An aileron's upper and lower skins meet edge to edge along its round nose. The seam needs a backing on the inside that ties the two together. One is needed in each of two ailerons: 48 a year.

- It lies between a rib and a horn whose faces are 597.9 mm apart.
- The inside of the nose is round, with a radius of 20.7 mm at the rib and 18.0 mm at the horn.
- A tube 8 mm across runs along the centre of that radius, and must stay clear.
- The skins are 1.2 mm polycarbonate, and are bonded to the backing.
- The seam sees air loads, vibration and damp.
- Mass ahead of or behind the hinge should stay small.

What counts is glue area on both sides of the seam for little mass. Spruce is light and bonds well, and a strip of constant section can be planed by the metre and sawn to length.

The strip is 597.3 mm long, so it drops in with 0.3 mm at each end. It laps 13 mm along each skin, which makes it 23.8 mm wide. The front has a narrow flat behind the seam and two bevels a side that follow the curve; the back is flat. It is only 4.3 mm deep, and clears the tube by about 9 mm.

The section is made for the smaller radius, at the horn, since a larger one would not go in there. At the other end the glue gap grows to about 0.7 mm at the strip's edges, so the glue must fill gaps. A tapered strip would avoid that, but could not be planed in one pass.

The model, in FreeCAD:

```python
"""Inner aileron nose strip."""

import math
import FreeCAD as App
import Part
from FreeCAD import Vector

BOND = 0.1  # glue line between skins and what they cover
PLY = 6
PLATE = 4.76
LAP = 13
ROOT_CHORD = 592
TIP_CHORD = 316
WING_DEPTH, WING_CAMBER = 0.16, 0.028
PANEL = 2590
WING_HINGE = 0.75  # share of the chord
AILERON_ENDS, AILERON_HORN = (878, 2378), 1500
BUSH_FLANGE = 1
LUG_STEP = PLY / 2 + 0.3 + BUSH_FLANGE + PLATE / 2  # from a rib to its lug


def sin(degrees):
    return math.sin(math.radians(degrees))


def cos(degrees):
    return math.cos(math.radians(degrees))


def strip(section, length):
    """A length of planed wood along z from 0."""
    points = [Vector(x, y, 0) for x, y in section]
    face = Part.Face(Part.makePolygon(points + points[:1]))
    return face.extrude(Vector(0, 0, length))


def thickness_form(s):
    """Half the thickness of a NACA four-digit section, as a share of its largest."""
    return 10 * (0.2969 * math.sqrt(s) - 0.126 * s - 0.3516 * s**2 + 0.2843 * s**3 - 0.1036 * s**4)


def camber_form(s):
    return 1 - ((s - 0.4) / (0.4 if s < 0.4 else 0.6)) ** 2


def wing_chord(span):
    return ROOT_CHORD + (TIP_CHORD - ROOT_CHORD) * span / PANEL


def wing_hinge(span):
    chord = wing_chord(span)
    return Vector(chord / 4 - WING_HINGE * chord, span, chord * WING_CAMBER * camber_form(WING_HINGE))


HINGE_WAY = (wing_hinge(PANEL) - wing_hinge(0)).normalize()


def radius(y):
    """Radius of the aileron's round nose at a station along the hinge line."""
    p = wing_hinge(0) + HINGE_WAY * y
    chord = wing_chord(p.y)
    return chord * WING_DEPTH / 2 * thickness_form((chord / 4 - p.x) / chord)


def nose_strip_ends():
    """From the rib beyond the first lug to the horn."""
    first = AILERON_ENDS[0] + PLY / 2
    start = first + 2 * LUG_STEP + PLY / 2 + BOND
    end = AILERON_HORN - PLATE - BOND
    return start + 0.2, end - 0.2


def nose_strip():
    """Section and length of the strip behind the seam of the round nose, between two lugs; x = 0 is on the seam."""
    start, end = nose_strip_ends()
    r = min(radius(start), radius(end)) - BOND
    reach = min(math.degrees(LAP / r), 55)
    half = [(r * cos(reach * share) - r - BOND, r * sin(reach * share)) for share in (0.2, 0.6, 1)]
    return half + [(x, -y) for x, y in half[::-1]], end - start


result = strip(*nose_strip())
Part.show(result)
```
